A drawer that carries one cuvette into a high-voltage chamber. Datum: underside, below the cuvette's centre; y inward, z up, in mm.

- Cuvette: 12.5 square, 46 high with its cap. Electrodes on the ±x faces, 1 to 21 above its base. A nose on the inner face is 3 wide, 1.5 proud, 18.5 to 23.5 up. It must go in only one way round.
- Sprung contacts, z 10 to 18, reach both electrodes from the inner end; their tips end at y -6.1.
- Channel 22.9 wide; end wall at y 10.5. Case slot 23.4 wide, top at z 59.5. Case front at y -128 up to z 15; above that it slopes back at 45 degrees, which bares the neck, and the cuvette at 100 out.
- Fixed lugs, z 9.3 to 12 and 10.1 or more from the centreline, hold the drawer down.
- Spring noses at y -100, z 4.6 must click at home and 100 out. Pull up to 15 N.
- Switch rollers at z 42: one at x 7.8 is pressed to y 10, one at x -5.4 touches the cuvette.
- Spills must drain. Rinsed with 70% ethanol. 1,000 a year.

Moulded in PC-ABS V0, which is tough enough for a part that is pulled, dropped and rinsed. It is cored from below to walls of about 2.8 mm, but 1.3 mm behind the rails' grooves and notches and about 5 mm in the lip ahead of the neck; slides form the sides and grip.

- The pocket is 12.7 mm square at its floor, 0.1 mm clear each side, and widens by 0.5 degrees of draft.
- A 3.8 mm slot takes the nose. Turned wrongly, the nose rests on the pocket's rim at z 36. The cap then stands at 63.5 and can't pass the 59.5 mm slot.
- Side windows, z 9 to 19, open 2.1 mm ahead of the contact tips.
- Rails 9 mm high run under the lugs, with a 3.6 mm groove above.
- Each rail has two notches 100 mm apart. Their 45 degree flanks let the springs draw the drawer home; 15 degree ramps ease the push.
- A horn works the first roller. The low rim leaves the cuvette bare for the other.
- A 4 mm hole drains the pocket.
- A neck 3 mm deep and three grooves give the fingers hold.

CAD program (CadQuery, mm):

```python
"""Holder."""

import math
import cadquery as cq

DRAFT = 1
HOLDER_W, HOLDER_H, HOLDER_R, HOLDER_WALL, FINE_DRAFT = 22.4, 59, 7, 2.8, 0.6
GRIP_END, NECK_FROM, NECK_TO, NECK_Z, NECK_DEEP = -137, -132, -120, 17, 3
RIDGES, RIDGE_PITCH, RIDGE_W, RIDGE_DEEP = 3, 1.7, 0.9, 0.5
HEEL, TAIL, SOLE, BAND_W, BAND_TOP = -15, 10.5, 8, 19.4, 36  # a cuvette turned the wrong way stands on the band, too high for the slot
CUVETTE = 12.5
POCKET = 12.7
WINDOW_AHEAD = 8.2  # the contacts' tips clear it, even with no cuvette between them
RAIL_FROM, RAIL_Z, RAIL_GROOVE = -113, 9, 3.6  # the chamber's lugs hold the rails down
FLANK, EASE = 45, 15  # of the detent's notches, and of what leads in
HORN_W, HORN_FROM, HORN_TOP = 6.4, 7.2, 46  # works the holder's interlock
LOAD = 100
LEAF_T = 0.5
LEAF_Z = 14
DETENT_Z = 4.6
DETENT_R = 2
DETENT_NOSE, DETENT_BITE = -100, 1.3
DRAIN = 4
tan = lambda degrees: math.tan(math.radians(degrees))


def bar(width, front, rear, height, radius=0):
    """A drafted length of the holder's section, up to height."""
    length = (
        cq.Workplane("XY")
        .center(0, (front + rear) / 2)
        .rect(width, rear - front)
        .extrude(height, taper=FINE_DRAFT)
    )
    if radius:
        length = length.edges("|Y").edges(">Z").fillet(radius)
    return length


def holder_room():
    wall, neck = HOLDER_WALL, HOLDER_WALL + NECK_DEEP
    return (
        bar(HOLDER_W - 2 * wall, NECK_TO + wall, HEEL - wall, HOLDER_H - wall, HOLDER_R - wall)
        .union(bar(HOLDER_W - 2 * wall, GRIP_END + wall, HEEL - wall, NECK_Z - wall))
        .union(bar(HOLDER_W - 2 * neck, GRIP_END + wall, HEEL - wall, HOLDER_H - neck, HOLDER_R - neck))
        .union(bar(HOLDER_W - 2 * wall, GRIP_END + wall, TAIL - wall, SOLE - wall))
        .union(bar(BAND_W - 2 * wall, NECK_TO, -POCKET / 2 - wall - 0.5, BAND_TOP - wall))
    )


def contact_window():
    """Here one of the cuvette's electrodes lies bare."""
    length, height = TAIL + 3 + WINDOW_AHEAD, 2 * (LEAF_Z - RAIL_Z)
    flare = 2 * HOLDER_W * tan(FINE_DRAFT)
    return (
        cq.Workplane("YZ", origin=(CUVETTE / 2 - 0.15, (TAIL + 3 - WINDOW_AHEAD) / 2, LEAF_Z))
        .rect(length, height)
        .workplane(offset=HOLDER_W)
        .rect(length + flare, height + flare)
        .loft(ruled=True)
    )


def rail_cuts():
    """The groove over each rail, and in the rail a notch for home and one for loading."""
    x, deep = HOLDER_W / 2 - DETENT_Z * tan(FINE_DRAFT), (HOLDER_W - BAND_W) / 2
    cuts = cq.Workplane("XY", origin=(0, RAIL_FROM, RAIL_Z)).box(
        HOLDER_W, TAIL - RAIL_FROM, RAIL_GROOVE, centered=False
    )
    edge = DETENT_BITE / tan(FLANK) + (DETENT_R + LEAF_T) * tan(FLANK / 2)  # the nose bears on the steep flank, and so draws the holder home
    for y in (DETENT_NOSE + edge, DETENT_NOSE + edge + LOAD):
        notch = (
            cq.Workplane("XY", origin=(x, y, 0))
            .polyline([
                (1, 1 / tan(FLANK)),
                (-2 * deep, -2 * deep / tan(FLANK)),
                (-deep, -edge - 1),
                (1, -edge - 1 - (deep + 1) / tan(EASE)),
            ])
            .close()
            .extrude(RAIL_Z)
        )
        cuts = cuts.union(notch)
    return cuts.union(cuts.mirror("YZ")).cut(bar(BAND_W, GRIP_END, 2 * TAIL, BAND_TOP))


GRIP_FACE = cq.Plane(origin=(0, GRIP_END, 0), xDir=(1, 0, 0), normal=(0, -1, tan(FINE_DRAFT)))


def grip_panel(inset):
    """A rounded panel sunk into the grip's end, inset from its outline."""
    outline = (
        cq.Sketch()
        .rect(HOLDER_W - 1 - 2 * inset, 2 * (HOLDER_H - inset))
        .vertices()
        .fillet(max(HOLDER_R - inset, 0.5))
    )
    return cq.Workplane(GRIP_FACE).placeSketch(outline).extrude(-RIDGE_DEEP)


def make_neck_recess():
    middle, top = (NECK_FROM + NECK_TO) / 2, (NECK_TO - NECK_FROM + 1) / 2
    foot = top - HOLDER_H * tan(DRAFT)
    hollow = (
        cq.Sketch()
        .polygon([
            (middle - foot, NECK_Z),
            (middle + foot, NECK_Z),
            (middle + top, NECK_Z + HOLDER_H),
            (middle - top, NECK_Z + HOLDER_H),
            (middle - foot, NECK_Z),
        ])
        .vertices("<Y")
        .fillet(5)
    )
    return (
        cq.Workplane("YZ")
        .placeSketch(hollow)
        .extrude(HOLDER_W, both=True)
        .cut(bar(HOLDER_W - 2 * NECK_DEEP, GRIP_END, HEEL, HOLDER_H - NECK_DEEP, HOLDER_R - NECK_DEEP))
        # the edges around the neck
        .edges(cq.selectors.BoxSelector(
            (-HOLDER_W / 2, GRIP_END, 0), (HOLDER_W / 2, HEEL, HOLDER_H), boundingbox=True
        ))
        .fillet(1.4)
    )


def make_holder():
    # the recess's rim lies on the holder's skin, outside this core
    core = bar(HOLDER_W - 1, GRIP_END, HEEL, HOLDER_H - 0.5, HOLDER_R - 0.5).val()
    holder = (
        bar(HOLDER_W, GRIP_END, HEEL, HOLDER_H, HOLDER_R)
        .cut(make_neck_recess())
        .edges(cq.selectors.BoxSelector(
            (-HOLDER_W, NECK_FROM - 2, 1), (HOLDER_W, NECK_TO + 2, HOLDER_H + 1), boundingbox=True
        ))
        .filter(lambda e: not core.isInside(e.positionAt(0.5)))
        .fillet(1.4)
    )
    for end, radius in (("<Y", 2.5), (">Y", 1.5)):
        holder = holder.faces(end).edges("not <Z").fillet(radius)

    for k in range(RIDGES):
        inset = 3.2 + k * RIDGE_PITCH
        holder = holder.cut(grip_panel(inset).cut(grip_panel(inset + RIDGE_W)))

    ease_from = TAIL - (HOLDER_W - BAND_W) / 2 / tan(EASE)
    rails = (
        cq.Workplane("XY")
        .polyline([
            (-HOLDER_W / 2, HEEL - 2),
            (HOLDER_W / 2, HEEL - 2),
            (HOLDER_W / 2, ease_from),
            (BAND_W / 2, TAIL),
            (-BAND_W / 2, TAIL),
            (-HOLDER_W / 2, ease_from),
        ])
        .close()
        .extrude(RAIL_Z, taper=FINE_DRAFT)
    )
    holder = (
        holder.union(rails)
        .union(bar(BAND_W, HEEL - 2, TAIL, BAND_TOP))
        .union(bar(HORN_W, HORN_FROM, TAIL, HORN_TOP).translate(((BAND_W - HORN_W) / 2, 0, 0)))
        .edges("|X")
        .edges(">Y")
        .chamfer(1)  # rides up onto the sill
    )

    window = contact_window()
    holder = holder.cut(holder_room()).cut(rail_cuts()).cut(window).cut(window.mirror("YZ"))

    flare = 2 * (BAND_TOP - SOLE) * tan(0.5)
    mouth = POCKET + flare
    pocket = (
        cq.Workplane("XY", origin=(0, 0, SOLE))
        .rect(POCKET, POCKET)
        .workplane(offset=BAND_TOP - SOLE)
        .rect(mouth, mouth)
        .loft(ruled=True)
    )
    nose = (  # takes the cuvette's nose
        cq.Workplane("XY", origin=(0, (POCKET / 2 + 1.8) / 2, SOLE))
        .rect(3.8 - flare, POCKET / 2 + 1.8)
        .workplane(offset=BAND_TOP - SOLE)
        .center(0, flare / 4)
        .rect(3.8, mouth / 2 + 1.8)
        .loft(ruled=True)
    )
    lead_in = (
        cq.Workplane("XY", origin=(0, 0, BAND_TOP - 1.5))
        .rect(mouth + 1.6 - 3 * tan(35), mouth + 1.6 - 3 * tan(35))
        .workplane(offset=1.5)
        .rect(mouth + 1.6, mouth + 1.6)
        .loft(ruled=True)
    )
    drain = cq.Workplane("XY").circle(DRAIN / 2).extrude(SOLE)
    return holder.cut(pocket).cut(nose).cut(lead_in).cut(drain)


result = make_holder()
```
